A twin-rod air cylinder beside a conveyor pushes a gate into the path of cartons. It needs a bracket on the conveyor's outer side.

Measure from that side face and from the height of the cylinder's underside. The conveyor has two M6 threads, 36 mm apart, 47 mm below that height. The cylinder lies level, 50 mm wide and 30 mm high, and is held by two M5 x 35 screws from above, 60 mm apart along its stroke. For the usual carton the nearer screw is 28 mm out from the face. For wider cartons the cylinder moves out by 20 or 40 mm, with no new parts.

It thrusts with 240 N. A carton that runs into the extended gate can knock it sideways with 100 N, about 200 mm in from the face. Wet wiping; 40 a year.

An angle of 5 mm stainless 304, laser-cut and folded once, gives a shelf for the cylinder and a wall for the conveyor. At forty a year it needs no tooling.

The knock sets the thickness. 100 N at 200 mm twists the upright with 20 N m; across 60 x 5 mm that is 20,000 / 500 = 40 MPa. In 3 mm sheet it would be 111 MPa, close to yield in shear. Five millimetres also gives the M5 screws their thread: 35 mm less the cylinder's 30.

The shelf is 138 mm long, with six tapped holes at 20 mm pitch from 28 to 128 mm. Any two that lie 60 mm apart take the cylinder, so it has the three positions asked for.

The wall is 63 mm high, with two 6.6 mm holes 16 mm above its lower edge.

Left as the laser cuts them, the edges would be sharp, and a hand that wipes the bracket meets them. They are broken by 0.3 mm on both sides of the sheet, all round.

CAD program (FreeCAD, mm):

```python
"""Pusher bracket. From its top outer corner: y is up, z runs away from the conveyor."""

import math
import FreeCAD as App
import Part
from FreeCAD import Vector

Y = Vector(0, 1, 0)
Z = Vector(0, 0, 1)
CLEAR = {3: 3.4, 4: 4.5, 5: 5.5, 6: 6.6, 8: 9, 10: 11, 16: 17.5}  # ISO 273 medium
EDGE_BREAK = 0.3  # on both sides of the cut edges that a hand meets

CARTON_DRIVE = (70, 350, 608)  # the drive roller's middle
PUSHER_Z = 655
PUSHER_IN = 57


def holes(mouths, way, d, depth):
    """Round holes that start at the mouths and go along way."""
    return [Part.makeCylinder(d / 2, depth, mouth, way) for mouth in mouths]


def both(size, middle=0.0):
    return middle - size / 2, middle + size / 2


PUSHER_SCREWS = (-18, 18)
PUSHER_T = 5
PUSHER_FIXINGS = [(0, 85, 0), (0, 145, 0)]
PUSHER_ROW = [PUSHER_FIXINGS[0][1] - PUSHER_IN + 20 * k for k in range(6)]  # the cylinder moves back for wider cartons

left, right = both(60)
bottom = CARTON_DRIVE[2] - 16 - PUSHER_Z
leg = PUSHER_ROW[-1] + 10
t, r = PUSHER_T, 2 * PUSHER_T  # inside and outside radius of the bend


def on(radius, angle):
    """A point of the bend, at an angle from its start on the sheet."""
    turn = math.radians(angle)
    return Vector(left, -r + radius * math.sin(turn), r - radius * math.cos(turn))


outer_low = Vector(left, bottom, 0)
outer_end = Vector(left, 0, leg)
inner_end = Vector(left, -t, leg)
inner_low = Vector(left, bottom, t)
section = Part.Wire([
    Part.LineSegment(outer_low, on(r, 0)).toShape(),
    Part.Arc(on(r, 0), on(r, 45), on(r, 90)).toShape(),
    Part.LineSegment(on(r, 90), outer_end).toShape(),
    Part.LineSegment(outer_end, inner_end).toShape(),
    Part.LineSegment(inner_end, on(t, 90)).toShape(),
    Part.Arc(on(t, 90), on(t, 45), on(t, 0)).toShape(),
    Part.LineSegment(on(t, 0), inner_low).toShape(),
    Part.LineSegment(inner_low, outer_low).toShape(),
])
bracket = Part.Face(section).extrude(Vector(right - left, 0, 0))


def is_cut_edge(edge):
    """Whether a cut face meets one of the sheet's two sides here."""
    c = edge.CenterOfMass
    on_cut = abs(abs(c.x) - right) < 1e-4 or abs(c.y - bottom) < 1e-4 or abs(c.z - leg) < 1e-4
    return on_cut and abs(edge.Length - t) > 1e-4  # the corners across the thickness stay sharp


bracket = bracket.makeChamfer(EDGE_BREAK, [edge for edge in bracket.Edges if is_cut_edge(edge)])

screws = holes([Vector(x, CARTON_DRIVE[2] - PUSHER_Z, 0) for x in PUSHER_SCREWS], Z, CLEAR[6], PUSHER_T)
row = holes([Vector(0, 0, z) for z in PUSHER_ROW], -Y, 5, PUSHER_T)
bracket = bracket.cut(screws + row)

result = bracket
Part.show(result)
```
